- Closes the front of a 1U splice box and carries 24 duplex fibre adapters in one row. 4,000 a year.
- Datum: front face, at the centre of the row; x along the row, z up.
- Adapters: body 12.8 high × 9.4 wide passes through from the front. A 22 × 9.4 flange stays in front, held by two M2 thread-rolling screws at z ±9. Spring tongues behind need the finished plate under 1.8 thick. At least 6 mm between flanges.
- Captive screws at x ±213, z 0: their bushes flare into a 4.8 hole with a 90° countersink, 6 across, at the back. Knobs are 10.5 across.
- Box: ledges behind the plate, inner edges at x ±208, reaching from the box's floor up to z 15. Free depth behind the front face is 8 along the top edge and 25 along the bottom.
- Envelope 450 × 44.45.
- 40 N in or out on any adapter: no set, at most 1 mm of movement.
- Indoor use.

The load decides the section. A flat sheet on supports 426 mm apart would sag by centimetres, so both long edges fold back: 7 mm at the top, where the box allows 8, and 20 mm at the bottom. That gives about 2,370 mm⁴ through a window. As the lips are unequal, the plate also bends a little up or down under the load, which leaves about 1,830 mm⁴ to resist it and makes 0.17 mm in bending; twist adds to it and is to be tested. The bottom lip is 410 mm long and passes between the ledges.

I choose DC01 steel, 1.5 mm thick. Coated with 60 microns a side it is 1.62 mm, under the tongues' 1.8, and an M2 screw still rolls 3.75 turns in a 1.8 mm hole. At 4,000 a year it is turret-punched, folded and powder-coated, without a die.

The pitch of 17 mm leaves 7.6 mm between flanges. Windows of 13.2 × 9.8 mm keep 0.14 mm a side after coating. The web from window to screw hole is 1.5 mm, one sheet thickness, so it punches cleanly.

CAD program (CadQuery, mm):

```python
"""Front plate. Here z runs up from the bottom edge, so the centre of the row is at ROW_Z, not at 0; y runs back from the front face."""

import cadquery as cq

PLATE_L, PLATE_H, PLATE_T = 438, 40, 1.5  # thick enough for an M2 thread, thin enough for the clips
BEND_R, CORNER_R = 1.2, 1
TOP_LIP_L, TOP_LIP_DEPTH = 434, 7
BOTTOM_LIP_L, BOTTOM_LIP_DEPTH = 410, 20  # carries the force of plugging
RELIEF = 3  # the face's edge beside each lip, from the outside of that lip
NOTCH_W, NOTCH_H = 7.5, 7
ADAPTERS, PITCH, ROW_Z = 24, 17, PLATE_H / 2
WINDOW_W, WINDOW_H, WINDOW_R = 9.8, 13.2, 0.5  # SC simplex cut-out, with room for the powder coat
PILOT_D = 1.8  # for the thread-rolling M2 screws
KNOB_X = 213
BUSH_HOLE, FLARE_D = 4.8, 6  # countersunk from behind
SCREW_SPAN = 18

bend = BEND_R + PLATE_T
notches = (
    cq.Workplane("XZ")
    .pushPoints([(-PLATE_L / 2, 0), (PLATE_L / 2, 0)])
    .rect(2 * NOTCH_W, 2 * NOTCH_H)
    .extrude(-PLATE_T)
)
plate = (
    cq.Workplane("XZ", origin=(0, 0, PLATE_H / 2))
    .rect(PLATE_L, PLATE_H - 2 * RELIEF)
    .extrude(-PLATE_T)
    .cut(notches)
    .edges("|Y and (<X or >X or <Z)")
    .fillet(CORNER_R)
)

for length, depth, z, way in ((TOP_LIP_L, TOP_LIP_DEPTH, PLATE_H, -1), (BOTTOM_LIP_L, BOTTOM_LIP_DEPTH, 0, 1)):
    lip = (
        cq.Workplane("YZ")
        .moveTo(0, z + way * RELIEF)
        .lineTo(0, z + way * bend)
        .tangentArcPoint((bend, z), relative=False)
        .lineTo(depth, z)
        .lineTo(depth, z + way * PLATE_T)
        .lineTo(bend, z + way * PLATE_T)
        .tangentArcPoint((PLATE_T, z + way * bend), relative=False)
        .lineTo(PLATE_T, z + way * RELIEF)
        .close()
        .extrude(length / 2, both=True)
        .edges("|Z and >Y")
        .fillet(CORNER_R)
    )
    plate = plate.union(lip)

row = cq.Workplane("XZ", origin=(0, 0, ROW_Z))
windows = (
    row.rarray(PITCH, 1, ADAPTERS, 1)
    .rect(WINDOW_W, WINDOW_H)
    .extrude(-PLATE_T)
    .edges("|Y")
    .fillet(WINDOW_R)
)
pilots = row.rarray(PITCH, SCREW_SPAN, ADAPTERS, 2).circle(PILOT_D / 2).extrude(-PLATE_T)
plate = plate.cut(windows).cut(pilots)

result = (
    plate.copyWorkplane(cq.Workplane("ZX", origin=(0, PLATE_T, ROW_Z)))
    .pushPoints([(0, -KNOB_X), (0, KNOB_X)])
    .cskHole(BUSH_HOLE, FLARE_D, 90)
)
```
